Side shell of a floor-cleaning robot, 2,000 a year. Datum: floor under the robot's middle; x left, y to the rear, z up.

- Outer surface: x 193 at y 20, side radius 800, rear corner radius 115, tail radius 400 to y 254.
- Front edge follows the neighbouring shell from y -39, z 32 to y -58, z 440. Rear edge meets a door at x 70. Top edge meets a shell at z 448 + 0.14y. Behind y 67 a guard fills the room up to z 120.
- Frame face at x 179, with M4 threads at y/z 100/165, 100/235 and 45/360.
- An upright covers y 8 to 126 at the foot, tapering upward, from x 194 outward. Its two feet, 30 x 45, pass through at y 80, z 310 and 408; a cable passes at y 40, z 305.
- A light lens 12.4 x 261.4 x 1.5 sits flush at y -7, z 297.
- Wheel hub reaches x 184.
- Knocks from trolleys, splashes.

The flank is a large curved skin with local seats, so I mould it in PC-ABS with a 3 mm wall and paint it silver. The mould opens sideways, and every recess faces that way.

Three wells reach in to the frame at x 179. They widen outward by 2 degrees and have a 2.5 mm floor under each screw head. All three lie behind the upright, so no screw shows.

The feet get windows of 34 x 49, which leaves 2 mm all round: the arch is located by the frame, not by the plastic. The cable has a 21 mm hole.

The lens sits in a recess of 13 x 262 whose floor is at x 190.9, about 1.6 mm deep. A 7 x 256 opening inside it lets the light out and leaves a 3 mm ledge for glue.

Edges toward front shell and door keep a 0.6 mm seam. The lower edge at z 32 covers most of the wheel, and behind y 66 the skin stops above the guard.

CAD program (CadQuery, mm):

```python
"""Left flank."""

import math
import cadquery as cq

Z = cq.Vector(0, 0, 1)
SIDES = (1, -1)  # left, right
FAR = 700  # reach of a trimming cut
WALL = 3  # moulded shells
FRAME_T = 4
SEAM = 0.6  # gap between shells
CLEAR = {3: 3.4, 4: 4.5, 5: 5.5, 6: 6.6, 10: 10.5}  # clearance holes
LAP = 3
WAIST = 20  # where the body is widest
BODY = (193, -246, 254, 330, 800, 400, 75, 115)
GUARD_WAIST = 67
FLANK_Z = 32
CREASE = (448, 8)  # height in the middle, slope
FLANK_SEAM = ((-39, FLANK_Z), (-58, 440))  # y, z
DOOR_HALF = 70
LIGHT_WINDOW = (-7, 297, 13, 262, 5)
LIGHT_SEAT = 190.9
GUARD_Z = (32, 120)
FRAME_X = 175
ARCH_LEAD = (40, 305)
FOOT = (30, 45)
FOOT_AT = [(80, 310), (80, 408)]
FLANK_WELLS = [(100, 165), (100, 235), (45, 360)]


def rods(x, spots, d, length):
    """Round bosses along X that start at x with diameter d."""
    return cq.Workplane("YZ", origin=(x, 0, 0)).pushPoints(spots).circle(d / 2).extrude(length)


def cones(x, spots, d, length, draft):
    """Round bosses along X that start at x with diameter d and widen on the way."""
    cone = cq.Solid.makeCone(d / 2, d / 2 + length * math.tan(math.radians(draft)), length)
    return (
        cq.Workplane("YZ", origin=(x, 0, 0))
        .pushPoints(spots)
        .eachpoint(lambda loc: cone.moved(loc), True)
    )


def plan(sizes, inset=0, waist=WAIST):
    """An outline of eight tangent arcs, seen from above."""
    half, front, rear, nose, side, tail, front_r, rear_r = sizes
    nose_c = cq.Vector(0, front + nose, 0)
    side_c = cq.Vector(half - side, waist, 0)
    tail_c = cq.Vector(0, rear - tail, 0)

    def corner(centre, big, r, way):
        a, b, span = big - r, side - r, (side_c - centre).Length
        along = (a * a - b * b + span * span) / (2 * span)
        u = (side_c - centre).normalized()
        across = Z.cross(u) * math.sqrt(a * a - along * along)
        return max((centre + u * along + across * s for s in SIDES), key=lambda p: way * p.y)

    fore, aft = corner(nose_c, nose, front_r, -1), corner(tail_c, tail, rear_r, 1)
    ends = [
        c + (c - big).normalized() * (r - inset)
        for c, big, r in (
            (fore, nose_c, front_r),
            (fore, side_c, front_r),
            (aft, side_c, rear_r),
            (aft, tail_c, rear_r),
        )
    ]
    ends += [cq.Vector(-p.x, p.y, 0) for p in ends[::-1]]
    outline = cq.Workplane("XY").moveTo(ends[0].x, ends[0].y)
    for k, r in enumerate((front_r, side, rear_r, tail, rear_r, side, front_r, nose)):
        end = ends[(k + 1) % 8]
        outline = outline.radiusArc((end.x, end.y), inset - r)
    return outline.close()


def body_skin(inset=0):
    return plan(BODY, inset).extrude(600)


def window(sizes, inset=0, start=100, end=330):
    """The prism of a window that looks along X."""
    y, z, wide, high, r = sizes
    return (
        cq.Workplane("YZ", origin=(start, y, z))
        .rect(wide - 2 * inset, high - 2 * inset)
        .extrude(end - start)
        .edges("|X")
        .fillet(r - inset)
    )


def flank_side():
    """The flank's outline seen from the side, between seam, guard and crease."""
    (y0, z0), (y1, z1) = FLANK_SEAM
    y0, y1 = y0 + SEAM / 2, y1 + SEAM / 2
    lean = (y1 - y0) / (z1 - z0)
    height, slope = CREASE
    rise = math.tan(math.radians(slope))
    y_top = (y0 + lean * (height - z0)) / (1 - lean * rise)
    guard_y, guard_top = GUARD_WAIST - SEAM, GUARD_Z[1] + 1
    return (
        cq.Workplane("YZ", origin=(DOOR_HALF + SEAM, 0, 0))
        .polyline(
            [
                (y0, z0),
                (guard_y, z0),
                (guard_y, guard_top),
                (FAR, guard_top),
                (FAR, height + FAR * rise),
                (y_top, height + y_top * rise),
            ]
        )
        .close()
        .extrude(FAR)
    )


def make_left_flank():
    seat = FRAME_X + FRAME_T
    # screw wells, which the upright hides
    wells = cones(seat, FLANK_WELLS, 14, 20, 2).intersect(body_skin(1))
    flank = (
        body_skin()
        .cut(body_skin(WALL))
        .union(wells)
        .cut(cones(seat + 2.5, FLANK_WELLS, 9.5, 20, 2))
        .cut(rods(seat, FLANK_WELLS, CLEAR[4], 3))
        .intersect(flank_side())
        .cut(window(LIGHT_WINDOW, 0, LIGHT_SEAT))
        .cut(window(LIGHT_WINDOW, LAP))
    )
    for y, z in FOOT_AT:  # the arch's feet pass here
        flank = flank.cut(window((y, z, FOOT[0] + 4, FOOT[1] + 4, 3)))
    return flank.cut(rods(seat, [ARCH_LEAD], 21, 20))


result = make_left_flank()
```
